Our crawler's motor tubes are too thin to hold a threaded connector, so each gets two bosses welded into its wall. That is eight per vehicle, sixteen a year, and one design should serve both tubes: 55 mm outside with a 2.5 mm wall, and 60 mm with a 2 mm wall, both 6061.

The hole in the tube is 24.1 mm across, square to the tube's axis. The connector or vent plug has an M16 × 1.5 thread 12 mm long, and a 22 mm hexagon that seals on the boss's outer face with an O-ring. That face must stand at least 6 mm above the tube's crown, clear of the weld. Inside, coiled leads reach out to 20 mm from the tube's axis. Seawater at 10 m surrounds it.

The boss is a plain round, 24 mm across and 14 mm long, turned from 6061 so that it welds to the tube without mixing alloys.

The length follows from the smaller tube. Its wall curves away from the crown, and at 12 mm from the middle its inner face lies 5.6 mm down. A boss that enters 5.5 mm therefore fills the hole practically all round. The other 8.5 mm stand outside and lift the sealing face clear of the weld. The inner end stays 22 mm from the tube's axis, outside the leads.

The M16 × 1.5 thread goes right through, so the whole 12 mm of the connector's thread engages and wires can pass. It leaves 4 mm of metal around it. Tapping waits until after welding, as the heat would distort a finished thread.

Both ends have a 0.5 mm chamfer. Neither end differs from the other, so the boss can't be fitted the wrong way round.

CAD program (FreeCAD, mm):

```python
"""Tube boss."""

import FreeCAD as App
import Part
from FreeCAD import Vector

BOSS_D = 24
BOSS_L = 14
PORT = 16
DOWN = Vector(0, 0, -1)

piece = Part.makeCylinder(BOSS_D / 2, BOSS_L)
rims = [e for e in piece.Edges if isinstance(e.Curve, Part.Circle)]
piece = piece.makeChamfer(0.5, rims)

port = Part.makeCylinder(PORT / 2, BOSS_L + 3, Vector(0, 0, BOSS_L), DOWN)
result = piece.cut(port)
Part.show(result)
```
